The voltage converters on a drone's main board switch fast and sit close to a 2.4 GHz radio. They need an electrical screen that is connected to the board's ground.

Take the board's top face as z 0 and the middle of the converter group as the origin, with y toward the tail. Keep a space of 23 × 17 × 3 mm (x, y, z) free for the components. The radio module's edge lies at y −11.5, and the battery lead pads are centred at y 13.5. Ground lands are provided along the left and right sides, centred about 12.4 mm from the origin. Five live tracks leave on the top face across the front side, toward the radio, and must not be touched.

The screen weighs on nothing and carries only its own inertia, at 10 g in a hard landing. It is fitted once, during board assembly. We build 50,000 boards a year.

A folded sheet box is enough here, and 50,000 a year pays for a stamping tool. I use 0.2 mm DC01 steel, blanked from strip, with four sides folded down. It is tinned after forming, so the cut edges take solder too.

Outside it is 25 × 19 × 3.6 mm. Less the sheet, that leaves 24.6 × 18.6 × 3.4 mm inside, which clears the components. Its front edge stays 2 mm from the radio.

The left and right walls, each 17.4 mm long, reach the board and stand on the ground lands. The front and rear walls end 0.5 mm higher. Without that step the front wall would rest on the five live tracks and short them.

The walls stop 0.8 mm short of each corner. The folds then don't collide, and no corner has to be drawn or welded.

CAD program (FreeCAD, mm):

```python
"""Shield can. A lid with four sides folded down; the corners stay open."""

import FreeCAD as App
import Part
from FreeCAD import Vector

CAN_SIZE = (25, 19)
CAN_HEIGHT = 3.6
CAN_SHEET = 0.2
CAN_RELIEF = 0.5  # the can stands on its two soldered sides; its front and rear end this far above the board's tracks

t, (a, b) = CAN_SHEET, CAN_SIZE


def rounded_block(span, width, height, radius):
    """A block on z = 0, centred in x and y, its two top edges along y rounded."""
    block = Part.makeBox(span, width, height, Vector(-span / 2, -width / 2, 0))
    edges = [
        e for e in block.Edges
        if abs(e.CenterOfMass.z - height) < 1e-6 and abs(abs(e.CenterOfMass.x) - span / 2) < 1e-6
    ]
    return block.makeFillet(radius, edges)


def channel(span, width):
    """A strip of sheet along x with both ends folded down."""
    outer = rounded_block(span, width, CAN_HEIGHT, 2 * t)
    inner = rounded_block(span - 2 * t, width, CAN_HEIGHT - t, t)
    return outer.cut(inner)


sides = channel(a, b - 8 * t)
ends = channel(b, a - 8 * t).rotated(Vector(0, 0, 0), Vector(0, 0, 1), 90)
can = sides.fuse(ends).removeSplitter()
can = can.cut(Part.makeBox(a - 4 * t, b, CAN_RELIEF, Vector(-a / 2 + 2 * t, -b / 2, 0)))

result = can
Part.show(result)
```
